This part closes the top of a vacuum gauge's steel sleeve. Datum: the cap's top face on the gauge's axis, y to the back.

- Sleeve: Ø55, bore Ø52. Its edge is level at −2 behind, then falls forward at 54° through −2.7 on the axis. An inner groove Ø53.2 runs from −19 to −22.
- Connector, centred at y = −6.3: shell 26 × 9.2, passing through the top; flange 39.2 × 12.5, top at −2.5; hexagon posts, 4.75 across flats, 33.3 apart. The cap must not touch them, though they may sit 0.5 mm off.
- Lights at x = −16.5, 8.25 and 16.5, y = 6, through guides of Ø2.8.
- Keys at x = −8.25 and 0, y = 6, pressed only with a 1 mm wire.
- No 2.5 mm wire may reach the boards.
- It is held without visible screws and removed together with the sleeve.
- 4,000 a year.

Openings, hooks and a slanted rim in one piece suit moulding at 4,000 a year. PC-ABS is tough enough for snap hooks.

A level top and a sloping apron follow the sleeve's edge. The connector reaches forward to y = −12.6, where the apron has already dropped away, so a hollow hood with 1.6 mm walls rises over it. Its sides have 1° of draft.

The underside of the top is at −1.6, 0.9 mm above the connector's flange. The opening clears the shell by 0.7 mm all round, and a 7 mm wide slot clears the posts. Both exceed the 0.5 mm scatter.

A Ø51.6 lip, 3 mm deep, centres the cap in the sleeve. Four hooks, two on each side, reach down to the groove. They thin towards the tip, and their barbs catch 0.6 mm behind the bore.

Windows are Ø3. Key holes are Ø1.5: wide enough for the wire, too small for a finger.

The model, in CadQuery:

```python
"""Cap."""

from math import cos, radians, sin, tan
import cadquery as cq

BODY_D = 55
BODY_H = 69
EDGE = 0.3
SLANT_ANGLE, CAP_TOP, CAP_WALL, DRAFT = 54, 2, 1.6, 1
HOOD_R, HOOD_FRONT, HOOD_BOW, HOOD_H, HOOD_BLEND = 25, 18.5, 50, 32, 4
LIP_R, LIP_T, LIP_H = 25.8, 1.2, 3
HOOK_YS, HOOK_W, HOOK_T, HOOK_DROP, HOOK_TIP, HOOK_PLAY, BARB = (-3, 14), 4, 1, 19, 3, 0.1, 0.8
OPENING_PLAY, OPENING_W = 0.7, 7  # connector and posts pass through the cap without touching it
ROW_Y, ROW_PITCH, WINDOW_D = 6, 8.25, 3
PIN_HOLE_D = 1.5  # a pin of 1.1 reaches the buttons
DSUB_Y = -6.3
POST_SPAN = 33.3
SHELL_L = 25.2
SHELL_W = 8.4
SHELL_T = 0.4
SHELL_CORNER = 2.6
SHELL_ANGLE = 80
APRON_H = CAP_WALL / cos(radians(SLANT_ANGLE))
LEAN = LIP_H * tan(radians(DRAFT))
SLANT = cq.Vector(0, -sin(radians(SLANT_ANGLE)), cos(radians(SLANT_ANGLE)))  # normal of the slanted front
WINDOWS = [(k * ROW_PITCH, ROW_Y) for k in (-2, 1, 2)]  # for the lights
BUTTONS = [(k * ROW_PITCH, ROW_Y) for k in (-1, 0)]  # zero and setpoint


def hood(inset=0, top=0):
    """The drafted block that covers the connector's flange: round at the sides, bowed in front."""
    flare = HOOD_H * tan(radians(DRAFT))
    sides, bow = (
        cq.Workplane("YZ", origin=(0, y, top))
        .polyline([(0, 0), (r - inset, 0), (r - inset + flare, -HOOD_H), (0, -HOOD_H)])
        .close()
        .revolve(360, (0, 0, 0), (0, 1, 0))
        for y, r in ((0, HOOD_R), (HOOD_BOW - HOOD_FRONT, HOOD_BOW))
    )
    block = sides.intersect(bow)
    if inset:
        return block.edges("not <Z").fillet(inset / 2)
    block = block.edges("not (<Z or >Z)").sort(lambda e: e.Center().y)[:2].fillet(HOOD_BLEND)
    return block.faces(">Z").edges().fillet(EDGE)


def under_cap():
    """All that lies below the cap's rim."""
    slope = tan(radians(SLANT_ANGLE))
    floor = -CAP_TOP - 2 * BODY_H
    return (
        cq.Workplane("YZ", origin=(-BODY_D, 0, 0))
        .polyline([
            (BODY_D, -CAP_TOP),
            ((APRON_H - CAP_TOP) / slope, -CAP_TOP),
            (-BODY_D, -BODY_D * slope - APRON_H),
            (-BODY_D, floor),
            (BODY_D, floor),
        ])
        .close()
        .extrude(2 * BODY_D)
    )


def d_opening(grow):
    """The inside of the connector's shell, grown all round; its long side is in front."""
    lean = radians(SHELL_ANGLE)
    corner = SHELL_CORNER + grow
    width = SHELL_W + 2 * grow
    front = SHELL_L / 2 - SHELL_CORNER + corner / tan(lean / 2)
    back = front - width / tan(lean)
    return (
        cq.Workplane("XY", origin=(0, DSUB_Y, 0))
        .polyline([(-front, -width / 2), (front, -width / 2), (back, width / 2), (-back, width / 2)])
        .close()
        .extrude(-CAP_TOP)
        .edges("|Z")
        .fillet(corner)
    )


def bent_disc(*rows):
    """A drafted disc, level at the back and slanted in front, between two rows: radius, z of the level, z of the slant at the axis."""
    slope = radians(SLANT_ANGLE)
    x_dir = cq.Vector(1, 0, 0)
    upper, lower = (cq.Vector(0, (level - slant) / tan(slope), level) for _, level, slant in rows)
    knee = cq.Plane(origin=upper, xDir=x_dir, normal=(upper - lower).cross(x_dir))
    behind = cq.Workplane(knee).rect(4 * BODY_D, 4 * BODY_D).extrude(4 * BODY_D)

    ellipses = [
        cq.Wire.makeEllipse(r, r / cos(slope), cq.Vector(0, 0, slant), SLANT, x_dir)
        for r, _, slant in rows
    ]
    front = cq.Workplane(obj=cq.Solid.makeLoft(ellipses, True)).cut(behind)

    (r_up, z_up, _), (r_low, z_low, _) = rows
    disc = (
        cq.Workplane("YZ")
        .polyline([(0, z_up), (r_up, z_up), (r_low, z_low), (0, z_low)])
        .close()
        .revolve(360, (0, 0, 0), (0, 1, 0))
        .rotate((0, 0, 0), (0, 0, 1), 180)
        .intersect(behind)
    )
    return disc.union(front)


def cap_lip():
    """Centres the cap in the sleeve."""
    root, tip = (-CAP_TOP, -APRON_H), (-CAP_TOP - LIP_H, -APRON_H - LIP_H)
    outside = bent_disc((LIP_R, *root), (LIP_R - LEAN, *tip))
    inside = bent_disc((LIP_R - LIP_T, *root), (LIP_R - LIP_T + LEAN, *tip))
    return outside.cut(inside)


def cap_hooks():
    """Four snap hooks hold the cap on the sleeve's rim; the two come off as one, and the hooks are then freed from inside."""
    foot, ledge = -HOOK_DROP - HOOK_TIP, -HOOK_DROP - HOOK_PLAY
    ring = (
        cq.Workplane("XZ")
        .polyline([
            (LIP_R - CAP_WALL, 0), (LIP_R - HOOK_T, foot), (LIP_R, foot), (LIP_R + BARB, ledge - BARB),
            (LIP_R + BARB, ledge), (LIP_R, ledge), (LIP_R, 0),
        ])
        .close()
        .revolve(360, (0, 0, 0), (0, 1, 0))
    )
    root_w = HOOK_W / 2
    foot_w = root_w + foot * tan(radians(DRAFT))
    bars = cq.Workplane("YZ", origin=(-BODY_D, 0, 0))
    for y in HOOK_YS:
        bars = bars.polyline([(y - foot_w, foot), (y + foot_w, foot), (y + root_w, 0), (y - root_w, 0)]).close()
    return ring.intersect(bars.extrude(2 * BODY_D)).intersect(under_cap())


cap = (
    hood()
    .cut(under_cap())
    .union(bent_disc((BODY_D / 2 - LEAN, 0, 0), (BODY_D / 2, -CAP_TOP, -APRON_H)))
    .cut(hood(CAP_WALL, -CAP_WALL))
    .union(cap_lip())
    .union(cap_hooks())
)

posts = cq.Workplane("XY", origin=(0, DSUB_Y, 0)).slot2D(POST_SPAN + OPENING_W, OPENING_W).extrude(-CAP_TOP)
cap = cap.cut(d_opening(SHELL_T + OPENING_PLAY).union(posts))

windows = cq.Workplane("XY").pushPoints(WINDOWS).circle(WINDOW_D / 2).extrude(-CAP_TOP)
pin_holes = cq.Workplane("XY").pushPoints(BUTTONS).circle(PIN_HOLE_D / 2).extrude(-CAP_TOP)
cap = cap.cut(windows).cut(pin_holes)

result = cap
```
